Dry housing for a pool robot's motors and battery, 20,000 a year; 3 m of water, flame class V-0. Datum: centreline, y forward, z up.

- Lid seats at z 140 on a 3 mm silicone cord. ST 3.5 screws: x 0, ±42, ±84 at y −20.5 and 102.5; x ±111.5 at y 2, 44, 80.
- Two gearmotors, 37 × 62, axis y 22.2, z 70.4, faces at x ±94.5, spigots 12 × 8. Their 6 mm shafts leave sideways through two 16 × 5 lip seals each. Their brackets screw down (ST 3.5) at z 48, x ±68, y −0.3 and 44.7.
- Battery 135 × 38 × 70 on a 2 mm pad, centred at y 69.5; strap screws at x ±79, z 48.
- Chassis floor z 26, screws from below at x ±60, y 1 and 80. The feet at y 1 enter 7.85 mm collars, 3 deep.

A battery under water asks for a flame-rated plastic that stays flat under a gasket: PBT with 30 per cent glass, V-0, moulded with its bosses.

The walls are 4 mm. At 3 m the floor, about 197 × 97 inside, sees roughly 0.6 × 0.029 × 97² / 4² = 10 MPa. A 12 mm flange carries the 16 screws outside the groove, so no screw hole leads inside. The groove is 4.2 wide and 2.35 deep: it squeezes the cord by 22 per cent and leaves room for it to spread.

Each shaft leaves through a boss of 23 mm with one stepped bore, 16 mm for both seals and 12.05 for the spigot. One slide pin forms both steps, so the shaft is central in its lips.

Inside, bosses 7.6 mm across rise to z 48 for brackets and strap, and ribs hold the battery in place. Four feet reach down to the chassis.

The part in build123d (millimetres):

```python
"""Motor box."""

from functools import cache
from math import cos, pi, radians, sin, tan
from build123d import *

DRAFT = 0.6
WALL_ROUND = 2
RIB_ROUND = 1
SIDES = (1, -1)
PILOT_M = 2.8
BOSS_M = 7.2
TOOTH_PITCH = 7.55
BIG_TEETH = 61
SMALL_TEETH = 32
CARCASS_OUT = 2
RIB_H = 2.5
BIG_R, SMALL_R = (n * TOOTH_PITCH / (2 * pi) for n in (BIG_TEETH, SMALL_TEETH))
BIG = (137.5, BIG_R + CARCASS_OUT + RIB_H)


def polar(radius, angle, about=(0, 0)):
    return about[0] + radius * cos(radians(angle)), about[1] + radius * sin(radians(angle))


MODULE = 1.5
PINION_TEETH = 17
IDLER_TEETH = 30
RING_TEETH = 85
TO_IDLER = 195
TO_PINION = 155
IDLER = polar(MODULE * (RING_TEETH + IDLER_TEETH) / 2, TO_IDLER, BIG)
PINION = polar(MODULE * (IDLER_TEETH + PINION_TEETH) / 2, TO_PINION, IDLER)
TUB_WALL = 4
FLOOR_Z = 22
FLOOR_TOP = FLOOR_Z + TUB_WALL
BOX_HALF, BOX_REAR, BOX_FRONT, BOX_CORNER, BOX_BOTTOM, BOX_TOP, BOX_WALL, BOX_FLANGE = 104, -13, 95, 14, 34, 140, 4, 12
BOX_FEET = [(s * 60, y) for s in SIDES for y in (1, 80)]
RIM_SCREWS = [(x, y) for x in (-84, -42, 0, 42, 84) for y in (BOX_REAR - 7.5, BOX_FRONT + 7.5)] + [(s * (BOX_HALF + 7.5), y) for s in SIDES for y in (2, 44, 80)]
GROOVE_DEPTH = 2.35
ANGLE_HOLES = (68, 22.5)
SHELF_Z = 48
SEAL_AT = 103.5
SEAL_D = 16
SEAL_W = 5
SPIGOT_D = 12
SEAL_SEAT = 2 * SEAL_W + 0.5
PACK = (135, 38, 70)
PACK_Y = 69.5
STRAP_X = 79


def slope(angle):
    return tan(radians(angle))


def poly(points, r=0):
    """A polygon; r rounds all corners, or a third number in a point rounds that one."""
    face = Face(Wire.make_polygon([(*p[:2], 0) for p in points]))
    for p in points:
        if radius := (p[2] if len(p) > 2 else r):
            face = face.fillet_2d(radius, [face.vertices().sort_by_distance((*p[:2], 0))[0]])
    return face


def rect(x0, x1, y0, y1, r=0):
    x0, x1, y0, y1 = min(x0, x1), max(x0, x1), min(y0, y1), max(y0, y1)
    return poly([(x0, y0), (x1, y0), (x1, y1), (x0, y1)], r)


def pad(w, l, r=0, at=(0, 0)):
    return rect(at[0] - w / 2, at[0] + w / 2, at[1] - l / 2, at[1] + l / 2, r)


def block(face, z0, z1, draft=DRAFT, on=Plane.XY):
    """The outline at its full size on level z0, drawn to level z1 and narrowing by the draft."""
    face = face if face.normal_at().Z > 0 else -face
    way = (0, 0, abs(z1 - z0))
    solid = Solid.extrude_taper(face, way, draft) if draft else Solid.extrude(face, way)
    return on.location * Pos(0, 0, z0) * (solid if z1 > z0 else solid.mirror(Plane.XY))


def peg(d, z0, z1, at=(0, 0), draft=DRAFT, on=Plane.XY):
    """A round boss or hole of diameter d on level z0, narrowing by the draft to level z1."""
    h = abs(z1 - z0)
    base = Plane(on.from_local_coords((*at, z0)), on.x_dir, on.z_dir * (1 if z1 > z0 else -1))
    return Solid.make_cone(d / 2, d / 2 - h * slope(draft), h, base) if draft else Solid.make_cylinder(d / 2, h, base)


def bore(d, z0, z1, at=(0, 0), on=Plane.XY):
    return peg(d, z0, z1, at, 0, on)


def turned(profile, at=(0, 0), on=Plane.XY):
    """A solid of revolution from (radius, level) points."""
    return on.location * Pos(*at) * Solid.revolve(Plane.XZ.location * poly(profile), 360, Axis.Z)


def seat(d, z0, z1, at=(0, 0), on=Plane.XY, draft=0, lead=0.5):
    """A bore from its mouth at z0 to z1, with a lead-in chamfer."""
    way = 1 if z1 > z0 else -1
    return turned([(0, z0), (d / 2 + lead, z0), (d / 2, z0 + way * lead), (d / 2 - abs(z1 - z0) * slope(draft), z1), (0, z1)], at, on)


def pilot(d, z0, z1, at=(0, 0), on=Plane.XY):
    """A cored hole that has diameter d a little way in."""
    return seat(d + 0.1, z0, z1, at, on, DRAFT)


def cut(*solids):
    add(list(solids), mode=Mode.SUBTRACT)


def both(*solids):
    """The solids and their mirror images across the middle plane."""
    return [*solids, *(s.mirror(Plane.YZ) for s in solids)]


ACROSS = Plane.YZ  # outlines in (y, z), levels in x


def round_corners(piece, radius, where=lambda p: True):
    """Rounds the sharp inside corners whose middles lie at such places."""
    sides = {}
    for face in piece.faces():
        for edge in face.edges():
            if where(edge @ 0.5):
                sides.setdefault(edge, []).append((face.normal_at(edge @ 0.5), edge % 0.5))
    fillet([edge for edge, s in sides.items() if len(s) == 2 and s[0][0].cross(s[1][0]).dot(s[0][1]) < -0.5], radius)


def box_plan(grow=0):
    return rect(-BOX_HALF - grow, BOX_HALF + grow, BOX_REAR - grow, BOX_FRONT + grow, BOX_CORNER + grow)


def box_body(inset=0):
    with BuildPart() as body:
        add(block(box_plan(-inset), BOX_TOP, BOX_BOTTOM + inset, 0.75))
        fillet(body.edges().group_by(Axis.Z)[0], BOX_WALL + WALL_ROUND - inset)
    return body.part


def shaft_ports():
    """One stepped pin forms the seat of two lip seals and the bore for the gearmotor's spigot, so the shaft is centred in its seals."""
    return both(seat(SEAL_D, SEAL_AT + SEAL_SEAT, SEAL_AT, PINION, ACROSS), bore(SPIGOT_D + 0.05, SEAL_AT, 98, PINION, ACROSS))


ANGLE_SCREWS = [(s * ANGLE_HOLES[0], PINION[0] + d * ANGLE_HOLES[1]) for s in SIDES for d in SIDES]
STRAP_SCREWS = [(s * STRAP_X, PACK_Y) for s in SIDES]
BOX_FLOOR = BOX_BOTTOM + BOX_WALL


@cache
def make_motor_box():
    with BuildPart() as box:
        add([box_body(), Solid.make_loft([Pos(0, 0, BOX_TOP - h) * box_plan(grow).outer_wire() for grow, h in ((BOX_FLANGE, 0), (BOX_FLANGE - 0.05, 4), (-1, 4.3))], ruled=True)])
        add(both(peg(23, BOX_HALF - 2, SEAL_AT + SEAL_SEAT, PINION, on=ACROSS)))
        round_corners(box, WALL_ROUND)
        add([peg(BOSS_M, BOX_TOP - 3, BOX_TOP - 12, p) for p in RIM_SCREWS] + [peg(BOSS_M + 0.6, BOX_BOTTOM + 1, FLOOR_TOP, p) for p in BOX_FEET])
        cut(box_body(BOX_WALL))
        # bosses for the motor angles and the strap, and the pack's cradle
        add([peg(BOSS_M + 0.4, BOX_FLOOR - 1, SHELF_Z, p) for p in ANGLE_SCREWS + STRAP_SCREWS])
        add(block(pad(60, 2.2, 0, (0, PACK_Y - PACK[1] / 2 - 1.3)), BOX_FLOOR - 1, SHELF_Z + 4))
        add(both(block(rect(37.4, 39.6, PACK_Y + PACK[1] / 2 + 0.05, BOX_FRONT - 2), BOX_FLOOR - 1, SHELF_Z + 4)))
        round_corners(box, RIB_ROUND, lambda p: p.Z < BOX_FLOOR + 0.01 and p.Y < PACK_Y + 15)
        cut(block(box_plan(2.6), BOX_TOP, BOX_TOP - GROOVE_DEPTH, 0) - block(box_plan(-1.6), BOX_TOP, BOX_TOP - 3, 0))
        round_corners(box, 0.5, lambda p: p.Z > BOX_TOP - 3)  # the gasket's groove
        cut(*shaft_ports())
        cut(*(pilot(PILOT_M, SHELF_Z, BOX_FLOOR, p) for p in ANGLE_SCREWS + STRAP_SCREWS))
        cut(*(pilot(PILOT_M, BOX_TOP, BOX_TOP - 12, p) for p in RIM_SCREWS), *(pilot(PILOT_M, FLOOR_TOP, FLOOR_TOP + 10, p) for p in BOX_FEET))
    return box.part


result = make_motor_box()
```
